This shell guides a 13.55 × 8.55 mm plug-in module through a 14.0 × 8.95 mm port, latches it, pushes it out on release and grounds it to a circuit board; 1,000,000 are needed a year. Measured back from the mouth, the module's triangular post (2.65 mm wide, 0.65 mm deep) has its shoulder at 2.5 mm and pulls with up to 91.2 N, the board starts at 7 mm, a connector needs an open underside from 33.8 to 48.3 mm, the module ends at 47.5 mm, and the shell may end at 48.8 mm. Without solder, it must grip plated holes 7.125 mm either side of centre, at 11.5, 21.5, 31.5 (1.05 mm), 39, 44 (0.95) and 41.5 mm (0.85) on the near side, at 16.5, 26.5, 36.5, 46.5 (1.05), 34.3, 39 and 44 mm (0.95) on the far side, and three of 0.95 mm at 48.6 mm, 4.8 mm apart, pressed by a flat tool above. A gasket of conductive sponge, 0.4 mm thick, is squeezed to 0.25 mm between shell and board, and springs of 0.05 mm foil, laser welded to the shell 0.65 mm behind the mouth, press on the 15.25 × 10.4 mm bezel cut-out.

Guide, latch, ejector and pins can all come from one blank, which suits a progressive die at a million a year. It is 0.25 mm hard nickel silver, because the ejector works near 550 MPa and this temper yields at about 585.

The floor folds from one wall, and its flange laps the other, held by lanced tabs and five laser spots. The latch is a 4.9 mm tongue cut from the floor. Its holding edge lies 9.15 mm from the root, which keeps the stress of a 1.03 mm dip below yield, and a knee lifts it over the board's edge.

Only about 1 mm is free behind the module, so the rear ends of the side walls turn inward as tapered leaves. A seated module bends them 0.7 mm.

All sixteen pins stand under walls, where the flat tool presses. Their eyes are 0.2 mm wider than the holes. Six carry 0.25 mm steps that set the height. Twelve 2 mm vents pierce the roof.

The model, in CadQuery:

```python
"""Body. One blank, folded into roof, walls, floor and rear wall; formed adds the lances and embosses."""

from math import cos, radians, sin, tan
import cadquery as cq

T, BEND_R, PORT_W, PORT_H, LENGTH = 0.25, 0.25, 14, 8.95, 48.7
SIDE, HEIGHT = PORT_W / 2 + T, PORT_H + 2 * T
ROW, CORNER = SIDE - T / 2, BEND_R + T  # middle of a side wall; outside radius of a fold
GAP = 0.03  # between sheets that are welded or caught together
LAP = ROW + T + GAP  # middle of a sheet that laps a side wall
VENT_D, VENT_PITCH, VENTS = 2, 9, 4
VENT_ROWS = [(-16.3, -3.95), (-11.8, 0), (-16.3, 3.95)]
CORNER_SLOTS = [(-1.7, -3.1), (-5, -6.4)]
SLOT_XS, SLOT_Z, SLOT_L, SLOT_W = (-19.1, -39.6), 5.15, 2.1, 0.45
PADS = [(-0.7, 6.9, 0.5, 1.3), (0, 4.4, 1.9, 0.45)]  # raised above and below each slot: (x from it, z, length, width)
PAD_R, PAD_H, DOT_X, DOT_Z, DOT_D, DOT_H = 0.2, 0.1, 0.5, 7.1, 0.6, 0.04  # with a dimple beside the upper one
NOTCH_X, REAR_W = -46.4, 12.9
EAR_X, EAR_Z, EAR_H, WINDOW_X, WINDOW = -44, 3.1, 3, -45.45, 1.5
CATCH_L, CATCH_W, CATCH_H, CATCH_PLAY = 0.9, 1, 0.35, 0.2
FOOT_X, RELIEF_W, RELIEF_Z = -47.2, 0.4, 1
FLOOR_X = -29.9  # the floor's end, ahead of the connector
PIN_BAY_Y, PIN_BAY_W = -3.13, 1.7  # the near pins are cut out of the floor as far as this
HEEL_Y = -6.25  # the die carries the floor on one near fold: a punched slot parts it from the heels of the other two
SEAM_X, SEAM_H, SEAM_XS, SEAM_Z = -7.5, 3.7, (-11.5, -21.5), 2.1  # flange that closes the far wall
SEAM_WELD_XS = [-9 - 5 * i for i in range(5)]  # laser spots that pass half the latch's load to the far wall
KICK_X, KICK_TOP, KICK_SLOT_Z = -48, 8.8, 5.3
KICK_BOTTOM, KICK_KINK_Y = 1.9, 6.2  # the root runs on down behind the ear
KICK_L = 4.15
KICK_ANGLE = 15
KICK_TIP = (6.1, 6.7)
LATCH_W, LATCH_CREST, LIP_L, LIP_ANGLE, LIP_R, LIP_CORNER = 4.9, -1.55, 0.9, 45, 0.5, 0.4  # the lip ends below the floor's top
LATCH_ROOT, LATCH_FOOT, LATCH_RISE, LATCH_H = -11, -9.5, 5.5, 0.4  # a knee over the board's edge keeps it off the board when bent
HOLD_X, HOLD_W, HOLD_L = -2.35, 3.6, 3.8
BAY_W, BAY_L, BAY_R = 6.4, 2.3, 0.7
DATUM, PIN_L, SHOULDER = -7, 3.45, 2.4
NECK, TIP, OVERSIZE, BEAM, EYE_Z, EYE_L = 0.7, 0.45, 0.2, 0.35, -1.65, 2.3
NECK_Z, BELLY_Z = -0.3, -1.2  # the belly lies well inside a 1.5 board
NEAR_PINS = [(4.5, 1.05), (14.5, 1.05), (24.5, 1.05), (32, 0.95), (34.5, 0.85), (37, 0.95)]
FAR_PINS = [(9.5, 1.05), (19.5, 1.05), (27.3, 0.95), (29.5, 1.05), (32, 0.95), (37, 0.95), (39.5, 1.05)]
REAR_PIN_YS = (-4.8, 0, 4.8)
STUB_X, STUB_L = DATUM - 27.3, 0.9  # short leg under the near wall, gripped by the gasket, its length
PINS = [  # (x, y, turned about z, hole); each stands under a wall, which presses it in
    *[(DATUM - d, -ROW, 0, hole) for d, hole in NEAR_PINS],
    *[(DATUM - d, ROW, 0, hole) for d, hole in FAR_PINS],
    *[(T / 2 - LENGTH, y, 90, 0.95) for y in REAR_PIN_YS],
]
STANDOFF_W, STANDOFF_H = 1.6, 0.25  # steps on six pins seat on the board, with the gasket squeezed 0.15
STANDOFFS = [*[(DATUM - d, -ROW) for d in (4.5, 24.5, 37)], *[(DATUM - d, ROW) for d in (9.5, 29.5, 37)]]
FINGER_PITCH = 2.35
WELD_X, WELD_D, WELD_H = -0.65, 0.55, 0.04
TOP_WELD_YS, SIDE_WELD_ZS, FLOOR_WELD_YS = [(i - 2.5) * FINGER_PITCH for i in range(6)], [1.1 + i * 2.25 for i in range(4)], (3.9, 6)


def on_wall(s, x, z, along=(1, 0, 0)):
    """A place on the outside of the near (s = -1) or far (s = 1) wall."""
    return cq.Location(cq.Plane((x, s * SIDE, z), along, (0, s, 0)))


CATCH_SHIFT = (WINDOW - CATCH_L) / 2 - CATCH_PLAY
CATCHES = [*[on_wall(s, WINDOW_X + CATCH_SHIFT, EAR_Z) for s in (-1, 1)], *[on_wall(1, x, SEAM_Z + CATCH_SHIFT, (0, 0, 1)) for x in SEAM_XS]]
MARKS = [([on_wall(s, x + shift, z) for s in (-1, 1) for x in SLOT_XS], length, width) for shift, z, length, width in PADS]
DOTS = [on_wall(s, x + DOT_X, DOT_Z) for s in (-1, 1) for x in SLOT_XS]
COLLAR_WELDS = [
    *[cq.Location(cq.Plane((WELD_X, y, HEIGHT), (1, 0, 0), (0, 0, 1))) for y in TOP_WELD_YS],
    *[on_wall(s, WELD_X, z) for s in (-1, 1) for z in SIDE_WELD_ZS],
]
FLOOR_WELDS = [cq.Location(cq.Plane((WELD_X, s * y, 0), (1, 0, 0), (0, 0, -1))) for s in (-1, 1) for y in FLOOR_WELD_YS]
SEAM_WELDS = [on_wall(1, x, SEAM_Z) * cq.Location((0, 0, LAP - ROW)) for x in SEAM_WELD_XS]


def strip(workplane, points, inside=BEND_R):
    """Section of a bent strip, from the corners of its middle line and its inside radius."""
    points = [cq.Vector(point) for point in points]
    ways = [(b - a).normalized() for a, b in zip(points, points[1:])]
    radius = inside + T / 2
    middle = [(points[0], ways[0])]  # points of the middle line, each with its direction
    for corner, u, v in zip(points[1:], ways, ways[1:]):
        half = u.getAngle(v) / 2
        middle += [
            (corner - u * (radius * tan(half)), u),
            (corner + (v - u).normalized() * (radius / cos(half) - radius), (u + v).normalized()),
            (corner + v * (radius * tan(half)), v),
        ]
    middle.append((points[-1], ways[-1]))
    right, left = [[(p.x - d.y * off, p.y + d.x * off) for p, d in middle] for off in (-T / 2, T / 2)]

    outline = workplane.moveTo(*left[0])
    for side in (right, left[::-1]):
        outline = outline.lineTo(*side[0])
        for i in range(1, len(side) - 1, 3):
            outline = outline.lineTo(*side[i]).threePointArc(side[i + 1], side[i + 2])
        outline = outline.lineTo(*side[-1])
    return outline.close()


def block(*limits):
    """A box between limits in x, y and z."""
    return cq.Workplane("XY", origin=tuple(sum(pair) / 2 for pair in limits)).box(*(abs(b - a) for a, b in limits))


def about(middle, size):
    return middle - size / 2, middle + size / 2


def copies(part, places):
    """The part, once at each place."""
    return cq.Workplane("XY").newObject([part.val().moved(place) for place in places])


def emboss(body, places, bump):
    """Raises the bump at each place; the back of the sheet follows."""
    backs = [place * cq.Location((0, 0, -T)) for place in places]
    return body.union(copies(bump, places)).cut(copies(bump, backs))


def pad(length, width):
    """Rounded pad with walls at 45 degrees, from the size of its top."""
    foot = cq.Sketch().rect(length + 2 * PAD_H, width + 2 * PAD_H).vertices().fillet(PAD_R + PAD_H)
    top = cq.Sketch().rect(length, width).vertices().fillet(PAD_R)
    return cq.Workplane("XY").placeSketch(foot, top.moved(cq.Location((0, 0, PAD_H)))).loft(ruled=True)


def dimple(body, places, diameter, depth):
    """Sinks a round dimple at each place."""
    bump = cq.Workplane(obj=cq.Solid.makeCone(diameter / 2 + depth, diameter / 2, depth))
    return emboss(body, [place * cq.Location((0, 0, -T), (1, 0, 0), 180) for place in places], bump)


def needle(hole):
    """Eye-of-the-needle pin for a plated hole."""
    half, tip_z = (hole + OVERSIZE) / 2, TIP / 3 - PIN_L
    # Both arcs of a flank stand upright at the belly
    upper = ((half - NECK / 2) ** 2 + (NECK_Z - BELLY_Z) ** 2) / (2 * (half - NECK / 2))
    lower = ((half - TIP / 2) ** 2 + (BELLY_Z - tip_z) ** 2) / (2 * (half - TIP / 2))
    return (
        cq.Workplane("XZ")
        .moveTo(NECK / 2, 0)
        .lineTo(NECK / 2, NECK_Z)
        .radiusArc((half, BELLY_Z), upper)
        .radiusArc((TIP / 2, tip_z), lower)
        .threePointArc((0, -PIN_L), (-TIP / 2, tip_z))
        .radiusArc((-half, BELLY_Z), lower)
        .radiusArc((-NECK / 2, NECK_Z), upper)
        .lineTo(-NECK / 2, 0)
        .close()
        .moveTo(0, EYE_Z)
        .ellipse(half - BEAM, EYE_L / 2)
        .extrude(T / 2, both=True)
    )


formed = True

roof, floor, rear = HEIGHT - T / 2, T / 2, T / 2 - LENGTH

# Roof and side walls, with vents and slots
body = strip(cq.Workplane("YZ"), [(-ROW, CORNER), (-ROW, roof), (ROW, roof), (ROW, CORNER)]).extrude(NOTCH_X)
vents = (
    cq.Workplane("XY", origin=(0, 0, HEIGHT))
    .pushPoints([(x - i * VENT_PITCH, y) for x, y in VENT_ROWS for i in range(VENTS)])
    .circle(VENT_D / 2)
    .extrude(-T)
)
slots = cq.Workplane("XZ").pushPoints([(x, SLOT_Z) for x in SLOT_XS]).slot2D(SLOT_L, SLOT_W).extrude(SIDE, both=True)
body = body.cut(vents).cut(slots)

# Floor, folded from the near wall; its flange laps the far wall, which turns in at the mouth and is butt welded to it
body = (
    body.union(strip(cq.Workplane("YZ"), [(-ROW, CORNER + T), (-ROW, floor), (LAP, floor), (LAP, SEAM_H)]).extrude(FLOOR_X))
    .cut(block((0, SEAM_X), (SIDE, SIDE + 1), (0, SEAM_H)))
    .cut(block((0, SEAM_X), (0, SIDE), (0, CORNER)))
    .union(strip(cq.Workplane("YZ"), [(ROW, CORNER + T), (ROW, floor), (0, floor)]).extrude(SEAM_X + GAP))
)
for x in SEAM_XS:
    body = body.cut(block(about(x, WINDOW), (SIDE, SIDE + 1), about(SEAM_Z, WINDOW)))

# Rear wall, folded from the roof, with an ear round each corner
ears = (
    strip(cq.Workplane("XY", origin=(0, 0, EAR_Z - EAR_H / 2)), [(EAR_X, -LAP), (rear, -LAP), (rear, LAP), (EAR_X, LAP)])
    .extrude(EAR_H)
    .edges(">X and |Y")
    .fillet(CORNER)
)
body = (
    body.union(strip(cq.Workplane("XZ"), [(NOTCH_X, roof), (rear, roof), (rear, 0)]).extrude(REAR_W / 2, both=True))
    .union(block(about(rear, T), about(0, PORT_W), (0, EAR_Z)))
    .union(ears)
)

for s in (-1, 1):
    wall = about(s * ROW, T)
    body = (
        body.union(block((FLOOR_X - RELIEF_W, NOTCH_X), wall, (0, CORNER)))
        .union(block((NOTCH_X, CORNER - LENGTH), wall, (0, KICK_BOTTOM - T)))
        .cut(block(about(FOOT_X, T), wall, (0, RELIEF_Z)))
        .cut(block(about(WINDOW_X, WINDOW), about(s * LAP, T), about(EAR_Z, WINDOW)))
    )
    for ends in CORNER_SLOTS:
        body = body.cut(block(ends, (s * SIDE, s * (SIDE - CORNER)), (HEIGHT - CORNER, HEIGHT)))
    # Kick-out leaf, tapered so that it bends evenly, with a slot through its fold
    kink = cq.Vector(KICK_X, s * KICK_KINK_Y, 0)
    along = cq.Vector(sin(radians(KICK_ANGLE)), -s * cos(radians(KICK_ANGLE)), 0)
    leaf = strip(
        cq.Workplane("XY", origin=(0, 0, KICK_BOTTOM)),
        [(NOTCH_X, s * ROW), (KICK_X, s * ROW), kink, kink + along * KICK_L],
    ).extrude(KICK_TOP - KICK_BOTTOM)
    for edge, tip in zip((KICK_BOTTOM, KICK_TOP), KICK_TIP):
        leaf = leaf.cut(
            cq.Workplane(cq.Plane(kink, along, along.cross(cq.Vector(0, 0, 1))))
            .polyline([(T / 2, edge), (KICK_L, tip), (KICK_L, edge)])
            .close()
            .extrude(T, both=True)
        )
    body = body.union(leaf).cut(block((NOTCH_X, KICK_X - T), (s * SIDE, s * (SIDE - CORNER)), about(KICK_SLOT_Z, T)))

# Pins beside the floor: the near ones are cut out of its blank, the far ones pass through its fold
room, near = SHOULDER + 2 * RELIEF_W, [x for x, y, _, _ in PINS if x > FLOOR_X and y < 0]
for x, y, _, _ in PINS:
    if x > FLOOR_X:
        body = body.cut(block(about(x, room), about(y, 6 * T), (0, CORNER)))
        body = body.union(block(about(x, SHOULDER), about(y, T), (0, CORNER)))
        if x in near:
            bay_end = PIN_BAY_Y - PIN_BAY_W / 2
            body = body.cut(block(about(x, PIN_BAY_W), (T - SIDE, bay_end), (0, T)))
            body = body.cut(cq.Workplane("XY", origin=(x, bay_end, 0)).circle(PIN_BAY_W / 2).extrude(T))
        else:
            body = body.cut(block(about(x, room), about(LAP, T), (0, RELIEF_Z)))
reliefs = (
    cq.Workplane("XZ", origin=(0, -SIDE, 0))
    .pushPoints([(FLOOR_X - RELIEF_W / 2, 0), *[(x + s * (room - RELIEF_W) / 2, 0) for x in near for s in (-1, 1)]])
    .slot2D(2 * RELIEF_Z, RELIEF_W, 90)
    .extrude(-T)
)
body = body.cut(reliefs)
for ends in ((SEAM_X + GAP, near[0]), (near[-1], FLOOR_X)):  # slots along the heels
    body = body.cut(block(ends, about(HEEL_Y, T), (0, T)))
for x, y, turned, hole in PINS:
    body = body.union(needle(hole).rotate((0, 0, 0), (0, 0, 1), turned).translate((x, y, 0)))
body = body.union(block(about(STUB_X, NECK), about(-ROW, T), (-STUB_L, 0)))
for x, y in STANDOFFS:
    body = body.union(block(about(x, STANDOFF_W), about(y, T), (-STANDOFF_H, 0)))

# Latch tongue, cut from the floor: it rises to a rounded lip, and its window takes the module's post
body = (
    body.cut(block(about(0, 2 * BAY_L), about(0, BAY_W), (0, T)))
    .cut(block(about(0, 2 * (CORNER - LATCH_ROOT)), about(0, LATCH_W + 2 * T), (0, T)))
    .edges("|Z")
    .edges(cq.selectors.BoxSelector((-T, -BAY_W / 2 - T, -T), (T, BAY_W / 2 + T, 2 * T)))
    .fillet(BAY_R)
)
knee = (DATUM, floor + (DATUM - LATCH_FOOT) * tan(radians(LATCH_RISE)))
crest = (LATCH_CREST, floor + LATCH_H)
lip = (crest[0] + LIP_L * cos(radians(LIP_ANGLE)), crest[1] - LIP_L * sin(radians(LIP_ANGLE)))
tongue = (
    strip(
        cq.Workplane("XZ", origin=(0, LATCH_W / 2, 0)),
        [(LATCH_ROOT - CORNER, floor), (LATCH_FOOT, floor), knee, crest, lip],
        LIP_R,
    )
    .extrude(LATCH_W)
    .faces(">X")
    .edges("not |Y")
    .fillet(LIP_CORNER)
)
window = (
    cq.Workplane("XY")
    .polyline([(HOLD_X, -HOLD_W / 2), (HOLD_X, HOLD_W / 2), (HOLD_X - HOLD_L, 0)])
    .close()
    .extrude(1)
    .edges("|Z")
    .fillet(T)
)
body = body.union(tongue.cut(window))

if formed:
    # The near flap at the mouth is parted in line with the far one, and the same pass of the laser welds both from below
    body = body.cut(block((SEAM_X, SEAM_X + GAP), (HEEL_Y, -LATCH_W / 2), (0, T)))
    # Catches for the ears and the flange, lanced out of the walls
    end, low, high = CATCH_L / 2, -T / 2, CATCH_H - T / 2
    catch = strip(
        cq.Workplane("XZ", origin=(0, CATCH_W / 2, 0)),
        [(-end - T, low), (-end, low), (CATCH_H - end, high), (end, high)],
        T / 5,
    ).extrude(CATCH_W)
    opening = block(about(0, CATCH_L), about(0, CATCH_W), (-T, 0))
    body = body.cut(copies(opening, CATCHES)).union(copies(catch, CATCHES))
    for places, length, width in MARKS:
        body = emboss(body, places, pad(length, width))
    body = dimple(body, DOTS, DOT_D, DOT_H)
    body = dimple(body, COLLAR_WELDS + FLOOR_WELDS + SEAM_WELDS, WELD_D, WELD_H)

result = body
```
